- Holds a rubber safety edge along the side of a driverless cart.
- Datum: the middle of the cart's length, and the outer face of the sill behind the part.
- Sill: steel, 10 thick and 50 high, reaching 530 mm each way, with M6 threads at ±200 and ±480, 13 mm below its top edge.
- Safety edge: 1,420 long, centred. Its foot is 18 mm wide and about 7 deep, behind a 16.4 mm neck that should be lightly squeezed. Foot and neck are cut back 15 mm at each end.
- At each end an 18 mm square block, 14 long, keeps the edge from creeping out. An M5 screw from below holds it, 703 mm from the middle.
- The part must not stand above the sill.
- Load: a leg or trolley pushing inward with 500 N, anywhere along it.
- Wet floor cleaning; 120 a year.

A clip-in edge wants a C-shaped rail, and that is a stock aluminium profile: 25 x 25 mm with 2.5 mm walls and a 16 mm mouth. The mouth squeezes the 16.4 mm neck and its lips hold the 18 mm foot. Sawing and drilling are all the work it needs, and 6063 stands wet floors.

At 25 mm high, centred on the sill's threads, it ends 0.5 mm below the sill's top. It is cut to the edge's full 1,420 mm, so 180 mm hangs free past each end of the sill. There 500 N gives 90 N m, and a section modulus of about 870 mm³ makes that 103 MPa, which 6063-T6 holds.

Four 6.6 mm holes through the back take the sill screws, driven through the open mouth before the rubber goes in. One 5.5 mm hole in the lower wall at each end takes the end block's screw.

The model, in build123d:

```python
"""Bumper carrier. C rail for a clip-in safety edge, along y and open toward +x."""

from build123d import *

SILL_SCREWS = (-480, -200, 200, 480)
BUMPER_L = 1420
CARRIER = 25
CARRIER_WALL = 2.5
EDGE_STOP_L = 14
CLEAR = {3: 3.4, 4: 4.5, 5: 5.5, 6: 6.6, 8: 9, 10: 11}
HIGH = (Align.CENTER, Align.CENTER, Align.MAX)
SIDES = (-1, 1)
FAR = 2000  # longer than any piece


def holes(plane, points, d, depth=FAR):
    """Holes that go down from a plane."""
    with Locations(plane), Locations(*points):
        Cylinder(d / 2, depth, align=HIGH, mode=Mode.SUBTRACT)


def outline(corners):
    """A face through corners (x, y) or (x, y, radius)."""
    with BuildSketch(mode=Mode.PRIVATE) as shape:
        with BuildLine():
            Polyline(*[c[:2] for c in corners], close=True)
        make_face()
        for x, y, radius in (c for c in corners if len(c) > 2 and c[2]):
            fillet(shape.vertices().sort_by_distance((x, y, 0))[0], radius)
    return shape.sketch


def edge_stops():
    return [(CARRIER / 2, s * (BUMPER_L - EDGE_STOP_L) / 2) for s in SIDES]


half, wall, lip = CARRIER / 2, CARRIER_WALL, 8
side = [(0, half), (CARRIER, half), (CARRIER, lip), (CARRIER - wall, lip), (CARRIER - wall, half - wall), (wall, half - wall)]
with BuildPart() as carrier:
    with BuildSketch(Plane.XZ):
        add(outline(side + [(x, -z) for x, z in side[::-1]]))
    extrude(amount=BUMPER_L / 2, both=True)
    holes(Plane.YZ.offset(wall), [(y, 0) for y in SILL_SCREWS], CLEAR[6])
    holes(Plane.XY, edge_stops(), CLEAR[5])

result = carrier.part
```
